- The solid end stop for both ends of a cradle's tilt, in case a limit switch fails.
- Datum: the tilt axis, and the pedestal's inner face at 0.
- Pedestal: a 20 mm plate from 0 to 20 and an 8 mm plate whose near side is at 107.
- Two lugs swing past on the cradle, from 15 to 90 before the pedestal. One covers radii 245 to 365, the other 315 to 435. They arrive from opposite sides, and must come to rest with their flat faces 30 mm either side of one radial line.
- Load: the drive slips at 30 kN m, and an overhanging payload can add up to 17.4, so allow for 47.4 kN m in either direction. The speed is 0.16 rpm.
- 25 a year; weldable to the pedestal.

The lugs' resting faces lie 60 mm apart, so the block is 60 wide that way. Square bar of 60 gives the other side too. Centred at radius 340, it meets both lugs over 55 mm.

It stands 60 mm out of the pedestal and overlaps the lugs by 45. The force is 47.4 / 0.3375 = 140 kN, acting 37.5 mm from the inner plate. That bends the block with 140,000 × 37.5 / 36,000 = 146 MPa at the plate, within what S235 bears.

A block welded only to the face of the plate would pry on one weld. This one passes through the 20 mm plate and ends against the outer one, 167 mm long in all. Welded to both, it is held by two points 107 mm apart. Sawing to length is the only work on it.

The model, in build123d:

```python
"""Stop block. Its origin is the middle of its free end, 60 before the pedestal's inner face and 340 from the tilt axis; z runs into the pedestal."""

import math
from build123d import *

tan = lambda degrees: math.tan(math.radians(degrees))
UNDER = (Align.CENTER, Align.CENTER, Align.MAX)
PEDESTAL_W = 115
SHELL_T = 8
STOP_T = 60
STOP_BLOCK = (340, 60)
STOP_LENGTH = STOP_BLOCK[1] + PEDESTAL_W - SHELL_T  # the block passes through the wall, and is welded to the shell too
PITCH = {3: 0.5, 4: 0.7, 6: 1, 8: 1.25, 10: 1.5, 12: 1.75, 16: 2, 20: 2.5}
TAP_DRILL = {3: 2.5, 4: 3.3, 6: 5, 8: 6.8, 10: 8.5, 12: 10.2, 16: 14, 20: 17.5}
DRILL_POINT = 0.5 / tan(59)


def mouth(hole):
    return Location(Plane(hole.at, z_dir=-Vector(hole.along)))


def sink(table):
    """Cuts the holes into the part being built."""
    for hole in table:
        with Locations(mouth(hole)):
            Cylinder(hole.d / 2, hole.depth, align=UNDER, mode=Mode.SUBTRACT)
        if hole.kind in ("blind", "centre"):
            core, floor = (TAP_DRILL[hole.d], hole.depth + 2 * PITCH[hole.d]) if hole.kind == "blind" else (hole.d, hole.depth)
            with Locations(mouth(hole)):
                add(turned([(0, 0), (0, -floor - core * DRILL_POINT), (core, -floor), (core, 0)]), mode=Mode.SUBTRACT)
        if hole.sunk:
            with Locations(mouth(hole)):
                add(turned([(0, 0), (0, -hole.sunk / 2), (hole.sunk, 0)]), mode=Mode.SUBTRACT)


def half_section(profile, fillets=()):
    """fillets: corners of the profile, each with its radius."""
    with BuildSketch(Plane.XZ) as sketch:
        Polygon(*[(d / 2, z) for d, z in profile], align=None)
        for (d, z), r in fillets:
            fillet(sketch.vertices().sort_by_distance((d / 2, z, 0))[0], r)
    return sketch.sketch


def turned(profile, fillets=()):
    with BuildPart() as part:
        revolve(half_section(profile, fillets), Axis.Z)
    return part.part


width = STOP_T
height = STOP_T
t = STOP_LENGTH
corner = 0
table = ()

with BuildPart() as part:
    with BuildSketch():
        RectangleRounded(width, height, corner) if corner else Rectangle(width, height)
    extrude(amount=t)
    sink(table)

result = part.part
```
